Two lip seals keep seawater out of a manipulator's turning wrist, and this part keeps them in their seat. The seat is 84.5 mm wide and opens in the front face of a fixed aluminium shell of 102 mm diameter, which may be tapped round it; an 80 mm steel flange turns inside the seals, and a turning claw sweeps past from 15 mm in front of the shell. Oil behind the seals may reach 0.2 MPa, the ring's face is in the open sea and gets knocked, and 30 are needed a year.

The force is small: 0.2 MPa on the seals' ring of 580 mm² is about 120 N. Knocks and seawater decide the part, so it is turned from 316.

Its bore is 80.6 mm. That leaves 0.3 mm round the turning flange and covers the outer 2 mm of the seals, enough to hold them. Outside it matches the shell's 102 mm.

A web 3.5 mm thick clamps the ring with M3 screws, 24 of them, on a 91 mm circle, which runs through the shell's land outside the seat. Their heads are 3 mm high and would stand in the way of anything that strikes the wrist. So a rim 2.3 mm thick rises round them to 7 mm, higher than the heads and still 8 mm short of the claw. The rim's outer edge has a 1 mm chamfer. The holes are drilled after turning.

The model, in build123d:

```python
"""Front ring. Holds the seawater seals; its rim guards the screw heads.
Z runs along the wrist's axis toward the claw; the shell's front face, on which the ring lies, is at z = 131."""

import math
from build123d import *

CLEAR = {3: 3.4, 4: 4.5, 5: 5.5, 6: 6.6, 8: 9, 10: 11, 12: 13.5}
SHELL_TO = 131
WRIST_L = 138
RING_D = 102
RING_SCREWS, RING_PCD, RING_WEB = 24, 91, 3.5
CLAW_FLANGE = 80


def polar(r, angle, about=(0, 0)):
    return about[0] + r * math.cos(math.radians(angle)), about[1] + r * math.sin(math.radians(angle))


RING_AT = [polar(RING_PCD / 2, 360 * (k + 0.5) / RING_SCREWS) for k in range(RING_SCREWS)]
WAYS = {"+X": (1, 0, 0), "-X": (-1, 0, 0), "+Y": (0, 1, 0), "-Y": (0, -1, 0), "+Z": (0, 0, 1), "-Z": (0, 0, -1)}


def spin(*section):
    """Revolves a section of (diameter, z) points about Z."""
    return revolve(Face(Wire.make_polygon([(d / 2, 0, z) for d, z in section])), Axis.Z)


def facing(point, way):
    return Location(Plane(point, z_dir=WAYS.get(way, way)))


def holes(points, way, *steps):
    """Holes at points of a face that looks this way; each step is (diameter, depth)."""
    for d, depth in steps:
        with Locations([facing(p, way) for p in points]):
            Cylinder(d / 2, depth, align=(Align.CENTER, Align.CENTER, Align.MAX), mode=Mode.SUBTRACT)


def on_z(points, z):
    return [(x, y, z) for x, y in points]


with BuildPart() as ring:
    spin((CLAW_FLANGE + 0.6, SHELL_TO), (RING_D, SHELL_TO), (RING_D, WRIST_L - 1), (RING_D - 2, WRIST_L), (RING_PCD + 6.4, WRIST_L), (RING_PCD + 6.4, SHELL_TO + RING_WEB), (CLAW_FLANGE + 0.6, SHELL_TO + RING_WEB))
    holes(on_z(RING_AT, SHELL_TO), "-Z", (CLEAR[3], RING_WEB))

result = ring.part
```
